A palletizing robot's slewing column stands on a hollow pedestal, and this part closes the pedestal's top; 100 are needed a year. All positions are from the slew axis. Below are four 12 mm walls, 380 mm wide with outer faces at 265 mm, and between them four 12 mm corner plates, 88 mm wide with outer faces at 313 mm. On top sits a ring of 347 mm outside diameter with sixteen M12 through-threads on a 322 mm circle, the first at 11.25°; their taps need room to run out below. A reducer body of 280 mm diameter passes down through the middle. The part carries 7.5 kN of weight, 2.4 kN m of tilt and 2.1 kN m of torque. A stop post with a 42 x 20 mm foot stands on it at 202 mm and can be hit with 35 kN, 42 mm above the surface.

Everything here is a flat outline with holes, so I laser-cut it from 20 mm S235, which welds well to walls and ring.

The outline is a 540 mm square with 58 mm corners cut off. It overhangs the walls by 5 mm and the corner plates by 28 mm, which leaves a ledge for an outside fillet weld all round.

The middle hole is 286 mm, 3 mm clear of the reducer all round, so this plate never competes with the ring for centring. Sixteen 16 mm holes lie under the M12 threads and let the tap run right through the ring. They leave 10 mm of steel to the middle hole.

Tilt pulls each screw with at most 4 x 2,400 / (16 x 0.322) = 1.9 kN. The plate spans only 92 mm from the bolt circle to a wall's inner face, so 20 mm is stiff. It also gives the stop post a thick root to be welded to.

The part in FreeCAD (millimetres):

```python
"""Pedestal top."""

import math
import FreeCAD as App
import Part
from FreeCAD import Vector

SLEW_UNIT = {"pcd": 322, "count": 16}
PEDESTAL = 540
PEDESTAL_CUT = 58
PEDESTAL_T = 20
PEDESTAL_HOLE = 286
RUN_OUT = 16


def ring(pcd, count, z=0, start=0):
    """Points on a bolt circle."""
    angles = [math.radians(start + 360 * k / count) for k in range(count)]
    return [Vector(pcd / 2 * math.cos(a), pcd / 2 * math.sin(a), z) for a in angles]


def case_holes(unit, z):
    return ring(unit["pcd"], unit["count"], z, 180 / unit["count"])


h = PEDESTAL / 2
c = h - PEDESTAL_CUT
outline = Part.makePolygon([
    Vector(h, -c, 0),
    Vector(h, c, 0),
    Vector(c, h, 0),
    Vector(-c, h, 0),
    Vector(-h, c, 0),
    Vector(-h, -c, 0),
    Vector(-c, -h, 0),
    Vector(c, -h, 0),
    Vector(h, -c, 0),
])
plate = Part.Face(outline).extrude(Vector(0, 0, PEDESTAL_T))

holes = [Part.makeCylinder(PEDESTAL_HOLE / 2, PEDESTAL_T)]
holes += [Part.makeCylinder(RUN_OUT / 2, PEDESTAL_T, p) for p in case_holes(SLEW_UNIT, 0)]

result = plate.cut(holes)
Part.show(result)
```
